Design the end cover that carries the spindle bearings of a hand-operated vacuum valve. Heights count upwards from the top face of the aluminium housing it closes.

- Housing: Ø56 mm outside, Ø42 bore, six M3 holes 10 mm deep on a Ø48 circle, the first at 30° from a keyway in the bore. The cover must centre in the bore.
- A nut in that bore rises to -3.8 mm.
- Needle thrust bearing, 12 x 26 x 4 mm: its top face bears on the cover at 4.2 mm.
- Steel-backed flanged bush for the spindle: Ø14 x 6 mm body, Ø20 x 1 flange. The flange rests on the cover at 10.5 mm, and the body must not touch the thrust bearing.
- The wheel's hub turns above, from 14 mm.
- Thrust: 8.2 kN upwards when someone forces the wheel shut with 10 N m; 100 N downwards in normal travel.
- Air side, -40 to 150 °C. Keep it light.
- Yearly need: 600.

The bearings set the thickness: 4.2 mm of recess for the thrust bearing and 6.3 mm of bore for the bush make 10.5 mm. The bush is 6 mm long, so its end stays 0.3 mm off the thrust washer. A 1 mm chamfer at the bore's mouth clears the bend under its flange.

Forced shut, the spindle pushes the cover off its housing. Bending across two opposite screw holes governs: 8,200 / π × 14.5 mm of lever / 515 mm³ = 73 MPa, and each of six M3 screws takes 1.4 kN. Aluminium 6061-T6 bears this at a third of steel's weight.

A Ø41.92 spigot centres the cover. It is 1.5 mm long and stays 2.3 mm above the risen nut.

I turn the cover, drill it and anodise it black, 15 µm thick, with the seats masked. The layer would narrow the Ø14 H7 bore by about 15 µm, nearly its whole tolerance of 18.

One point to test: 130 K of heating widens that bore 0.02 mm more than the steel bush, which loosens the press fit.

CAD program (OpenSCAD, mm):

```openscad
// Cap.

$fn = 96;

eps = 0.01;

EDGE = 0.4;
HOUSING_D = 56;
HOUSING_BORE = 42;
SLIDE_D = HOUSING_BORE - 0.08;
CAP_T = 10.5;
CAP_SPIGOT = 1.5;
CAP_PCD = 48;
CAP_SINK = [6, 3.2];
SCREW_HOLE_D = 3.4;
BUSH_D = 14;
BUSH_L = 6;
BUSH_SEAT = BUSH_L + 0.3;  // its end stays off the thrust washer, and a chamfer clears its bend
BUSH_MOUTH = 1;
THRUST_OD = 26;
THRUST_SEAT = THRUST_OD + 0.3;
THRUST_AT = CAP_T - BUSH_SEAT;


module body() {
    rotate_extrude()
        polygon([
            [THRUST_SEAT / 2, -CAP_SPIGOT],
            [SLIDE_D / 2, -CAP_SPIGOT],
            [SLIDE_D / 2, 0],
            [HOUSING_D / 2 - EDGE, 0],
            [HOUSING_D / 2, EDGE],
            [HOUSING_D / 2, CAP_T - EDGE],
            [HOUSING_D / 2 - EDGE, CAP_T],
            [BUSH_D / 2 + BUSH_MOUTH, CAP_T],
            [BUSH_D / 2, CAP_T - BUSH_MOUTH],
            [BUSH_D / 2, THRUST_AT],
            [THRUST_SEAT / 2, THRUST_AT]
        ]);
}

module screw_hole() {
    translate([0, 0, -eps])
        cylinder(d = SCREW_HOLE_D, h = CAP_T + 2 * eps);
    translate([0, 0, CAP_T - CAP_SINK[1]])
        cylinder(d = CAP_SINK[0], h = CAP_SINK[1] + eps);
}


difference() {
    body();
    for (a = [30 : 60 : 330])
        rotate([0, 0, a])
            translate([CAP_PCD / 2, 0, 0])
                screw_hole();
}
```
